We need a cover for the access opening on the outer corner of a robot arm's elbow casting. A technician takes it off to reach the wiring.

Datum is the centre of the casting's flat face, X along the opening. The opening is an ellipse of about 128 × 94 mm, and the casting's outside at that face is close to an ellipse of 148 × 107 mm, which the cover should follow. Four M3 threads, 6.5 mm deep, lie at X ±50, Y ±31, in lugs 9 mm wide that reach into the opening. A closed-cell foam gasket, 1.5 mm thick, lies between; it has 5.2 mm holes at the threads, ends at X ±72.4, and seals when squeezed to 1 mm.

People brush past this elbow, so no edge or screw head may catch a sleeve. Cardboard dust, damp cloths, the odd knock. 500 a year.

The seal needs the gasket at exactly 1 mm, however hard the screws are tightened. So a 5.2 mm collar, 1 mm long, passes through the gasket at each screw and stops on the casting. The collar has its own limit: it stands on 12 mm² of plastic, and 0.5 N m on the screw presses with some 830 N, or 70 MPa, which crushes it. So the screws get 0.2 N m beyond what the thread takes to turn, which is 330 N and 28 MPa, about half the yield stress.

PC-ABS takes knocks, and 500 a year pays for a small injection mould. The wall is 2.4 mm. The sides lean in from 148 × 107 mm at the rim to 136 × 96 mm at the top, 9 mm up, which frees the part from the mould; the top edge has a 4 mm radius.

The screw heads bear 4 mm above the rim in 6.4 mm wells. An M3 button head, 1.65 mm high, then lies about 3.3 mm below the top, and an M3 × 10 has 5 mm in the thread. Bosses 9 mm wide carry the wells and run into the side wall. Above the heads the wells open through the rounded edge and the leaning side. Left sharp, their rims would end there in an edge of about 33°, 5.7 mm above the cover's rim, which can catch a sleeve. So they are rounded to a radius of 0.3 mm. That brings them down there to about 5.0 mm, some 0.6 mm below the tops of the heads, which are domed and still lie 1 mm inside the slope of the side. Rims and heads are still to be tried with a sleeve. One end of the rim is cut flat, 0.8 mm in, for the gate; the gasket stops short of it.

The model, in build123d:

```python
"""Elbow cover. Its rim lies on z = 0, which is 1 mm above the casting's face; the collars reach down to that face."""

from types import SimpleNamespace
from build123d import *

SHOULDER_HEIGHT = 169.2
SHOULDER_OFFSET = 148.4
UPPER_ARM_LENGTH = 425
FOREARM_LENGTH = 392
WRIST_OFFSET = 110.7
SHOULDER_ANGLE = 14
ELBOW_ANGLE = 63
TOOL_ANGLE = -63
LARGE = SimpleNamespace(
    name="Large", d=120, offset=SHOULDER_OFFSET, bend=63, port=75, band=11.5,
    slant=42, window=(64, 47), cap_screws=(50, 31), cap_key=0, cap_crown=220, cap_edge=12,
    cap=[(42, -4, 10, 74, 53.5), (10, -11, 64, 42, 43)],  # tilt, x, z, half length, half width
    # port and output flange
    spigot=106, spigot_length=13, throat=84, port_screw=4, port_screws=16, port_screw_at=5.8, port_thread=8.1,
    dowel_circle=94, cord=1.5, groove=(103.5, -11.4, 2), seam_seal=115.5,
    # size 25 hat-type strain wave unit
    reducer=110, ring_circle=102, ring_screws=12, ring_face=5, spline=85, spline_circle=77, spline_screws=16, spline_span=(-6, 4),
    screw=4, counterbore=(8, 4.2), flexspline=62, race=88, brim=(25, 28),
    spline_ring=(65, 1.5), brim_ring=(90, 1.5),  # the O-rings that shut its grease room: bore and cord
    # shaft, bearings 6806 and motor
    tube=(17, 22), shaft_bore=23, shaft_end=28, flat=13, cam_top=9, bearing=(30, 42, 7), seal=(30, 37, 4), tube_seal=(22, 30, 4), hub=50,
    snap=(1.5, 2.3), snap_grooves=(29, 43.2),  # Seeger snap rings SW 30 and SB 42: thickness and width, diameters of their grooves
    plate=3, flange=3, sleeve=82, stator=(53, 78, 32), rotor=(33, 52), spring=1.5, lip=1.5,
    nest=4,  # the rear end winding reaches this far over the rear bearing
    plate_screw=(5, 0.7),  # length, and its head below the bearing plate's face
    # brake, encoders, tail bearing F6704 and drive board
    post_circle=70, brake=62, square=(33, 40), tracks=(36, 50), tail=(20, 27, 4), board=82, board_hole=16,
    # the bus: radius of the cable guides' flare, bore of the clamp, and its direction and distance from the axis
    guide_bend=6, clamp=4.8, clamp_at=(50, 23),
)
SMALL = SimpleNamespace(
    name="Small", d=84, offset=WRIST_OFFSET, bend=44, port=55, band=10,
    slant=45, window=(46, 33), cap_screws=(35, 24), cap_key=2, cap_crown=60, cap_edge=12,
    cap=[(45, -3, 3, 54.5, 38.5), (13, -12, 52, 27, 29.5)],
    # port and output flange
    spigot=72, spigot_length=11, throat=54, port_screw=3, port_screws=8, port_screw_at=5.2, port_thread=7.2,
    dowel_circle=62, cord=1, groove=(70.4, -9.5, 1.3), seam_seal=79.5,
    # size 14 hat-type strain wave unit
    reducer=70, ring_circle=64, ring_screws=8, ring_face=4, spline=50, spline_circle=44, spline_screws=8, spline_span=(-5, 1),
    screw=3, counterbore=(6, 3.2), flexspline=36, race=53, brim=(16, 18.5),
    spline_ring=(37, 0.8), brim_ring=(55, 1),
    # shaft, bearings 6803 and motor
    tube=(8, 12), shaft_bore=12.5, shaft_end=16, flat=7.4, cam_top=7, bearing=(17, 26, 5), seal=(17, 23, 3), tube_seal=(12, 18, 3), hub=31,
    snap=(1.2, 1.75), snap_grooves=(16.3, 26.8),  # Seeger snap rings SW 17 and SB 26
    plate=2, flange=2.5, sleeve=54, stator=(30, 50, 16), rotor=(19, 29), spring=1, lip=1, nest=0,
    plate_screw=(4, 0.15),
    # brake, encoders, tail bearing F6700 and drive board
    post_circle=45, brake=38, square=(19.5, 23.5), tracks=(26, 37), tail=(10, 15, 4), board=55, board_hole=9,
    # the bus
    guide_bend=4.5, clamp=4, clamp_at=(90, 16.5),
)
BRAKE_FLANGE = 3
BRAKE_HEIGHT = 13
POST_LENGTH = 22
SPACER_LENGTH = 5
CARRIER_THICKNESS = 2
BOARD_THICKNESS = 1.6
END_WINDING = 4
for j in (LARGE, SMALL):
    j.seam = j.offset - j.port  # from the crossing of the axes to the output seam
    j.sleeve_face = j.brim[1] + j.plate
    j.shoulder = j.sleeve_face + j.flange
    j.front_seat = j.shoulder - 1 - j.bearing[2]
    j.rear_seat = j.shoulder + j.stator[2] + 1 - j.nest
    j.back = j.rear_seat + j.bearing[2] + j.spring + j.lip
    j.stack = (j.shoulder + END_WINDING, j.shoulder + j.stator[2] - END_WINDING)
    j.shaft_top = j.back + BRAKE_HEIGHT + 4
    j.carrier = j.back + BRAKE_FLANGE + POST_LENGTH
    j.board_at = j.carrier + CARRIER_THICKNESS + SPACER_LENGTH
    j.passage = max(j.sleeve, j.board) + 2  # the drive's way in, machined through shoulder ring and cap lugs
CAP_WALL = 2.4
CAP_WELL = 6.4
CAP_RIM = 0.3  # radius on the wells' rims, which would catch a sleeve where they cut the leaning side
CAP_LAND = 0.8  # off the sharp tip
CAP_BOSS = 9
CAP_STOP = (5.2, 1)  # a collar under each screw bears on the housing and leaves the gasket two thirds
COVER = (68, 48, 9, 4)  # the elbow cover's top: half length, half width, height, edge radius
CAP_SEATS = (4, 24)  # heights of screw heads above the rim; this cover uses the first for all four
BASE_HEIGHT = SHOULDER_HEIGHT - LARGE.seam
UP = (Align.CENTER, Align.CENTER, Align.MIN)
DOWN = (Align.CENTER, Align.CENTER, Align.MAX)


def side_port(j):
    return Plane((j.port, 0, 0), x_dir=(0, 0, 1), z_dir=(1, 0, 0)).location


def end_port(j):
    return Plane((0, 0, -j.port), x_dir=(-1, 0, 0), z_dir=(0, 0, -1)).location


def slant(j):
    """The face that the cap sits on."""
    return Pos(j.cap[0][1], 0, j.cap[0][2]) * Rot(Y=-j.slant)


def lug_places(j):
    """The four screws; with cap_key = 0, as here, they lie in a plain rectangle."""
    x, y = j.cap_screws
    return [Pos(end * x + key, side * (y - key)) for end, key in ((-1, 0), (1, j.cap_key)) for side in (-1, 1)]


def lugs(j, width):
    with BuildSketch() as sketch:
        for place in lug_places(j):
            p = place.position
            outward = Vector(p.X / j.window[0] ** 2, p.Y / j.window[1] ** 2).normalized()
            SlotCenterPoint(p + outward * 10, p, width)
    return sketch.sketch


def cover_dome(wall=0):
    length, width, height, edge = COVER
    with BuildPart() as dome:
        with BuildSketch():
            Ellipse(LARGE.cap[0][3] - 1.25 * wall, LARGE.cap[0][4] - 1.2 * wall)
        with BuildSketch(Plane.XY.offset(height - wall)):
            Ellipse(length - wall / 2, width - wall / 2)
        loft()
        fillet(dome.faces().sort_by(Axis.Z)[-1].edges(), edge - wall)
    return dome.part


def cap_seats(j, heights):
    """Where the screw heads bear: the pair at -X, then the pair at +X."""
    return [place * Pos(Z=heights[place.position.X > 0]) for place in lug_places(j)]


def cap_outside(j, dome, seats):
    with BuildPart() as outside:
        add(dome)
        split(bisect_by=Plane.YZ.offset(CAP_LAND - j.cap[0][3]), keep=Keep.TOP)
        # The seam of each well is turned inward, away from the side, so that its rim rounds cleanly
        with Locations(*[seat * Rot(Z=180 * (seat.position.X > 0)) for seat in seats]):
            Cone(CAP_WELL / 2, CAP_WELL / 2 + 0.5, 30, align=UP, mode=Mode.SUBTRACT)
        wells = outside.faces().filter_by(GeomType.CONE)
        fillet([edge for well in wells for edge in well.edges() if edge.bounding_box().min.Z > seats[0].position.Z + 0.5], CAP_RIM)
        with Locations(*[(seat.position.X, seat.position.Y) for seat in seats]):
            Cone(CAP_STOP[0] / 2 - 0.05, CAP_STOP[0] / 2, CAP_STOP[1], align=DOWN)
    return outside.part


def cap_inside(j, room, seats):
    """The room less four bosses that are webbed to the wall, and the screw holes."""
    with BuildPart() as inside:
        add(room)
        extrude(Pos(Z=-1) * lugs(j, CAP_BOSS), 50, taper=-0.6, mode=Mode.SUBTRACT)
        for seat in seats:
            with Locations(seat):
                Cone(1.6 + 0.01 * (seat.position.Z + CAP_STOP[1]), 1.6, seat.position.Z + CAP_STOP[1], align=DOWN)
    return inside.part


BASE_PORT = Pos(Z=BASE_HEIGHT)
CLAMP = (6, 1, 6.5)  # width, strap, and from its screw to the middle of its eye


def clamp_post_place(j, z):
    """Its X points to the clamp's eye."""
    angle, radius = j.clamp_at
    return Rot(Z=angle) * Pos(radius + CLAMP[2], 0, z) * Rot(Z=180)


LARGE.pad, SMALL.pad = (23.6, 14, 22), (15.3, 8, 15)  # radius of its middle, width, length
X, Y, Z = Vector(1, 0, 0), Vector(0, 1, 0), Vector(0, 0, 1)
UPPER = Z.rotate(Axis.Y, SHOULDER_ANGLE)
FORE = Z.rotate(Axis.Y, SHOULDER_ANGLE + ELBOW_ANGLE)
SHOULDER = Z * SHOULDER_HEIGHT - Y * SHOULDER_OFFSET
ELBOW = SHOULDER + UPPER * UPPER_ARM_LENGTH
WRIST = ELBOW + Y * SHOULDER_OFFSET + FORE * FOREARM_LENGTH


def frame(origin, port, drive):
    return Plane(origin, x_dir=port, z_dir=drive).location


LARGE.housings = [frame(Z * SHOULDER_HEIGHT, -Y, Z), frame(SHOULDER, UPPER, -Y), frame(ELBOW, -UPPER, -Y)]
SMALL.housings = [frame(WRIST, -FORE, Y), frame(WRIST - Y * WRIST_OFFSET, Y, -X), frame(WRIST + (X - Y) * WRIST_OFFSET, -X, Z)]
FOREARM_ELBOW = frame(ELBOW + Y * SHOULDER_OFFSET, FORE, Y)
TOOL = Pos(SMALL.housings[2].position - Z * SMALL.seam) * Rot(Z=TOOL_ANGLE)
LARGE.outputs = [BASE_PORT, LARGE.housings[0] * side_port(LARGE), FOREARM_ELBOW * end_port(LARGE)]
LARGE.ports = [*LARGE.outputs, *[place * side_port(LARGE) for place in (*LARGE.housings[1:], FOREARM_ELBOW)]]
SMALL.outputs = [SMALL.housings[1] * side_port(SMALL), SMALL.housings[2] * side_port(SMALL), TOOL]
SMALL.ports = [*SMALL.outputs, SMALL.housings[0] * side_port(SMALL)]
for j in (LARGE, SMALL):
    j.drives = [place * Pos(Z=-j.seam) for place in j.housings]
    j.caps = [place * slant(j) * Pos(Z=CAP_STOP[1]) for place in j.housings]
    j.guides = [place for drive, output in zip(j.drives, j.outputs)
                for place in (drive * Pos(Z=j.board_at + BOARD_THICKNESS), output * Pos(Z=-j.spigot_length) * Rot(X=180))]
    j.posts = [place * clamp_post_place(j, j.board_at + BOARD_THICKNESS) for place in j.drives]
j = LARGE
dome = cover_dome()
room = cover_dome(CAP_WALL)
seats = cap_seats(LARGE, CAP_SEATS[:1] * 2)

with BuildPart() as part:
    add(cap_outside(j, dome, seats))
    add(cap_inside(j, room, seats), mode=Mode.SUBTRACT)

result = part.part
```
